A small drag chain takes the cable from a control box to a print unit that moves up and down beside it. This part holds the chain's fixed end to the box's flat steel wall. The chain's end bracket is 30 mm high and 26 mm wide. It must lie in an upright plane square to that wall, covering the strip from 6 to 32 mm away from it. It has two holes for M3 screws at mid-height, 13 and 25 mm from the wall. Seen facing the wall, a cable plug leaves 59 mm of room on the chain's side of that plane, and a lid's edge leaves 17 mm on the other. The chain and its bracket stand 17 mm off the plane. Two M3 clinch nuts in the box's wall take this part's screws: they sit on the chain's side, 21 mm from the plane, 8 mm above and below the bracket's mid-height. Chain and cable pull with less than 10 N, but millions of times. One is used per printer, so 200 a year, indoors.

What is needed is a flat face square to the box, starting 6 mm from its wall. Sheet steel 3 mm thick with a 3 mm inner bend does this exactly: the bend ends at 6 mm, just where the chain's bracket begins. The standing leg is 34 mm high and so reaches 2 mm past the bracket. The part is 30 mm wide, like the bracket itself.

With a load under 10 N, strength doesn't set the thickness. The threads do: 3 mm gives an M3 screw six turns, so no nuts are needed behind the leg.

The other leg is also 34 mm long and lies on the box, well inside the room on the chain's side. Its two 3.4 mm holes are 16 mm apart and 24 mm from the standing leg's outer face, where a driver reaches them past the chain. The free corners are rounded to 3 mm. The piece is laser-cut, bent, tapped and zinc-plated.

CAD program (FreeCAD, mm):

```python
"""Chain anchor.

It is drawn lying down: the box's wall is z = 0, the standing leg's outer face is x = 0, and up on the printer is -y.
"""

from math import cos, radians, sin
import FreeCAD as App
import Part
from FreeCAD import Vector

CLEAR = {3: 3.4, 4: 4.5, 5: 5.5, 6: 6.6}
PROFILE_T = 30
CARRIAGE_Y = 48
COLUMN_BACK = CARRIAGE_Y + PROFILE_T
CHAIN_Y = 252
CHAIN_END_L = 30
CHAIN_END_HOLES = [(15, -6), (15, 6)]
ANCHOR_T, ANCHOR_LEG, ANCHOR_HOLES = 3, 34, [(-24, -8), (-24, 8)]
BOX_Y = COLUMN_BACK
BOX_D = 155


def bend_point(centre, r, angle):
    """The point of a bend of radius r after it has folded by angle, from along x toward z."""
    return centre + Vector(r * sin(radians(angle)), 0, -r * cos(radians(angle)))


t, w = ANCHOR_T, CHAIN_END_L / 2

# L section with a bend of inner radius t
centre = Vector(-2 * t, -w, 2 * t)
outer = [bend_point(centre, 2 * t, angle) for angle in (0, 45, 90)]
inner = [bend_point(centre, t, angle) for angle in (90, 45, 0)]
section = Part.Wire([
    Part.makeLine(Vector(-ANCHOR_LEG, -w, 0), outer[0]),
    Part.Arc(*outer).toShape(),
    Part.makeLine(outer[2], Vector(0, -w, ANCHOR_LEG)),
    Part.makeLine(Vector(0, -w, ANCHOR_LEG), Vector(-t, -w, ANCHOR_LEG)),
    Part.makeLine(Vector(-t, -w, ANCHOR_LEG), inner[0]),
    Part.Arc(*inner).toShape(),
    Part.makeLine(inner[2], Vector(-ANCHOR_LEG, -w, t)),
    Part.makeLine(Vector(-ANCHOR_LEG, -w, t), Vector(-ANCHOR_LEG, -w, 0)),
])
anchor = Part.Face(section).extrude(Vector(0, 2 * w, 0))

# The corners at the free ends of both legs are the only edges as long as the sheet is thick
corners = [e for e in anchor.Edges if abs(e.Length - t) < 1e-6]
anchor = anchor.makeFillet(3, corners)

holes = [Part.makeCylinder(CLEAR[3] / 2, 3 * t, Vector(x, y, -t)) for x, y in ANCHOR_HOLES]
# The chain's fixed end sits on the inner face of the standing leg
for x, y in CHAIN_END_HOLES:
    seat = Vector(-t, w - x, CHAIN_Y + y - (BOX_Y + BOX_D))
    holes.append(Part.makeCylinder(1.5, 2 * t, seat, Vector(1, 0, 0)))

result = anchor.cut(holes)
Part.show(result)
```
